- Lid of the small gearbox that turns a robot's side brush; it also carries the motor.
- Datum: the case's mouth, z outward, x from brush axis to motor axis.
- Case: rounded ends of 12 mm inner radius at x = 0 and 42; pilot holes for 2.2 mm screws at (33, ±15).
- Brush shaft: acetal, x = 0, about 4 mm thick, ending at z = 0.7; 150 rpm.
- Gear pins: 2 mm, at x = 14 and 28, ending at z = 1.7 and 0.9.
- Gears: the one at x = 14 ends at z = -4.1; the one at x = 28 is 22.7 mm across and ends at z = -0.4; the brush's own, at x = 0, is as wide and ends at z = -7.8.
- Motor at x = 42: 22 g, 6.4 mm boss, two M2 holes 17 mm apart. Its shaft is 6.7 mm long and carries a pinion 4.5 mm long, flush with its end, that must cover z = -0.4 to -3.4.
- Gear force at the brush shaft: 9 N at stall. Hair and dust outside.
- 60,000 a year.

The motor's short shaft settles the thickness. With a 2 mm plate the pinion spans z = -0.2 to -4.7 and covers the gear's teeth.

I mould the cover in PA6, which serves as a plain bearing for the acetal shaft. The gears end at different depths, so the cover reaches down to each:

- A 7.4 mm boss goes 3 mm into the case and guides the brush shaft over 3.4 mm of length.
- A 4.4 mm post goes down to 0.2 mm above the gear at x = 14 and holds its pin. It passes the large gear beside it by 0.45 mm.
- The pin at x = 28 needs only a seat in the plate, with a groove round it that clears the gear's gate mark.

All three seats are blind, so dust stays out and the pins can't leave. Tapered arcs reach 6.5 mm into the case's ends, further than the post, and line up the cover before any pin meets its hole. Chamfers do the rest.

The model, in OpenSCAD:

```openscad
// Brush cover. Here z = 0 is the case's underside; the case's mouth lies at z = 13.8.

$fn = 96;
eps = 0.01;

DRAFT = 0.6;
WALL = 2;
SMALL_BOSS = 4.8;
SMALL_CLEAR = 2.4;
LEAD_IN = 0.3;
FINE = 0.5;
PINION_TEETH = 12;
FIRST_TEETH = 44;
STAGE = FINE * (PINION_TEETH + FIRST_TEETH) / 2;
PIN_LENGTH = 16;
PIN_SEAT = 2.05;
GEAR_HUB = 8.4;
GATE_ROOM = 0.6;
MOTOR_HOLES = 17;
BRUSH_CASE_R = 13.6;
BRUSH_CASE_DEPTH = 13.8;
BRUSH_MOTOR_AT = 3 * STAGE;
BRUSH_COVER_SCREWS = [[33, -15], [33, 15]];
BRUSH_PINS = [[STAGE, -0.5], [2 * STAGE, -1.3]];  // place and foot of each gear pin

inner = BRUSH_CASE_DEPTH;
outer = BRUSH_CASE_DEPTH + WALL;
pins = [[STAGE, 0], [2 * STAGE, 0]];

// A disc of diameter d at z0, which narrows by taper on its way to z1.
// It starts early by lap, to overlap what it joins or opens.
module disc(d, z0, z1, taper = DRAFT, lap = eps) {
    h = abs(z1 - z0);
    translate([0, 0, z0])
        mirror([0, 0, z1 < z0 ? 1 : 0])
            translate([0, 0, -lap])
                cylinder(h = h + lap, r1 = d / 2 + lap * tan(taper), r2 = d / 2 - h * tan(taper));
}

// A chamfer at the lower mouth of a round hole.
module lead_in(d, mouth, size = LEAD_IN) {
    disc(d + 2 * size, mouth, mouth + size + 0.1, 45);
}

// In a cover, round the thrust face of a gear.
module gate_groove(face) {
    r0 = 4.8 / 2;
    r1 = (GEAR_HUB + 1) / 2;
    slope = GATE_ROOM * tan(3);
    translate([0, 0, face])
        rotate_extrude()
            polygon([[r0, -eps], [r1, -eps], [r1 - slope, GATE_ROOM], [r0 + slope, GATE_ROOM]]);
}

// A tapered arc on a cover, which enters the end of its case before the pins meet their seats.
module spigot(inset, end, face, depth, taper = 2.5) {
    r1 = BRUSH_CASE_R - inset;
    r0 = r1 - 1.6;
    slope = depth * tan(taper);
    translate([0, 0, face])
        difference() {
            rotate_extrude()
                polygon([[r0 + slope, -depth], [r1 - slope, -depth], [r1, eps], [r0, eps]]);
            rotate([90, 0, 0])
                linear_extrude(60, center = true)
                    polygon([
                        [end - (depth + 1) * tan(taper), -depth - 1],
                        [20, -depth - 1],
                        [20, 1],
                        [end + tan(taper), 1]
                    ]);
        }
}

module brush_cover() {
    difference() {
        union() {
            hull()
                for (x = [0, BRUSH_MOTOR_AT])
                    translate([x, 0]) disc(2 * BRUSH_CASE_R, inner, outer, 2, 0);
            for (screw = BRUSH_COVER_SCREWS)
                translate(screw) disc(SMALL_BOSS + 0.4, inner, outer, 2, 0);
            disc(7.4, inner, inner - 3, 0);
            translate(pins[0]) disc(4.4, inner, 9.9);
            for (centre = [[0, 0], pins[0]])
                translate(centre) disc(4.4, outer, outer + 0.8, 0);
        }
        disc(4.2, inner - 3, inner + 0.9);
        disc(2.6, inner + 0.9, inner + 0.9 + GATE_ROOM, 3);
        translate(pins[1]) gate_groove(inner);
        for (pin = BRUSH_PINS)
            translate([pin[0], 0]) disc(PIN_SEAT, 9.9, pin[1] + PIN_LENGTH + 0.2, 0);

        translate([BRUSH_MOTOR_AT, 0]) {
            disc(6.5, inner, outer + eps, 0);
            for (side = [-1, 1])
                translate([0, side * MOTOR_HOLES / 2]) disc(2.2, inner, outer + eps, 0);
        }
        for (screw = BRUSH_COVER_SCREWS)
            translate(screw) disc(SMALL_CLEAR, inner, outer + eps, 0);

        lead_in(4.2, inner - 3);
        translate(pins[0]) lead_in(PIN_SEAT, 9.9);
        translate(pins[1]) lead_in(PIN_SEAT, inner);
    }
    spigot(1.7, -5, inner, 6.5);
    translate([BRUSH_MOTOR_AT, 0]) mirror([1, 0, 0]) spigot(1.7, -5, inner, 6.5);
}

brush_cover();
```
